A pressure relief valve is clamped through the wall of a plastic pipe. Its nut is flat and the pipe's bore is round; this part goes between them.

- Pipe bore: 57 mm diameter, with an 8.2 mm hole for the valve.
- Valve: M8 x 1 stem, 11 mm long, measured inward from its seat 30.7 mm from the pipe's axis.
- Nut: 13 mm across flats, 4 mm high, tightened to 1 N m; it must have its full thread.
- The part must not turn with the nut.
- The valve seals outside the pipe, so this side stays dry and need not seal.
- It is put in by hand through the pipe's end.
- Needed: 5 a year.

The nut needs a flat, square seat, and the pipe needs its load spread. A block with one flat face and a back of 28.5 mm radius does both, and the curved back also keeps it from turning.

The nut pulls with about 1 / (0.2 × 0.008) = 625 N. On its roughly 90 mm² of contact that is 7 MPa, which PETG carries. A few printed pieces a year need no tooling. It lies on its flat face, in fine 0.1 mm layers so that the curve comes out smooth.

The block is 16 mm square, just over the nut's 15 mm across corners, with 2 mm corner radii. It is 3.5 mm thick in the middle and about 2.4 mm along two edges. The flat then lies 25 mm from the pipe's axis: 5.7 mm of stem is used, the nut takes 4, and 1.3 mm stands out. The 8.4 mm hole clears the stem.

CAD program (CadQuery, mm):

```python
"""Valve saddle. Its back fits the pipe's bore, so that it cannot turn; the valve's nut bears on its flat face, z = 0."""

import cadquery as cq

HULL_R = 31.5
HULL_WALL = 3
VALVE_HOLE = 8.2
SADDLE_W, SADDLE_SEAT = 16, 25  # the washer between the bore and the valve's nut, from the pipe's axis

bore = (
    cq.Workplane("YZ", origin=(0, 0, -SADDLE_SEAT))
    .circle(HULL_R - HULL_WALL)
    .extrude(SADDLE_W, both=True)
)

saddle = (
    cq.Workplane("XY")
    .box(SADDLE_W, SADDLE_W, 2 * HULL_WALL, centered=(True, True, False))
    .edges("|Z")
    .fillet(2)
    .faces(">Z")
    .workplane(origin=(0, 0, 0))
    .hole(VALVE_HOLE + 0.2)
    .intersect(bore)
)

result = saddle
```
